The seal goes into the screw cap of a pesticide tank that is opened at every refill, often with gloves on. The cap's flat roof has a round recess 92.6 mm across. Below the recess the cap's thread narrows to 88.8 mm. The neck's rim, which it closes on, runs from 84.5 to 87.6 mm in diameter. With the cap shut there are 2 mm between roof and rim. The seal has to stay in the cap when the cap comes off, seal after only a hand-tight turn, and let go just as easily. It must stand pesticide and sun. One per aircraft, 5,000 a year.

Hand force has to close a ring nearly 90 mm across, so the material must be soft. A solid rubber ring would need far more force for the same squeeze. I use closed-cell silicone foam: it gives easily, takes up little water and stands the weather. It does not stand every pesticide, though: silicone swells in the oils and aromatic solvents of some concentrates. Splashes of concentrate must be rinsed off at once, and a ring that has swollen or gone soft must be changed before the next filling.

The sheet is 3 mm thick. Closing to 2 mm squeezes it by a third, which also takes up unevenness in a moulded rim. The outside is 93 mm, 0.4 mm over the recess. In soft foam that is only a light hold, and the tolerance of the cut can use it up. But the ring is also 4.2 mm wider than the cap's thread below it, which catches it if it sticks to the rim, so it stays in the cap without glue. The bore is 80 mm, which leaves more than 2 mm of foam inside the rim's inner edge, so a ring seated a little off centre still covers it.

A flat ring from sheet needs only a knife die.

The model, in CadQuery:

```python
"""Filler gasket."""

import cadquery as cq

RELIEF_PLAY = 0.6  # by how much the cap's recess is wider than the crest of the neck's thread, which is 92 mm across
FILLER_THREAD = (92, 88.4, 8)
FILLER_BORE = 84


def ring(d, bore, z0, z1):
    return cq.Workplane("XY").workplane(offset=z0).circle(d / 2).circle(bore / 2).extrude(z1 - z0)


FILLER_GASKET = (3, 1)

result = ring(FILLER_THREAD[0] + RELIEF_PLAY + 0.4, FILLER_BORE - 4, 0, FILLER_GASKET[0])
```
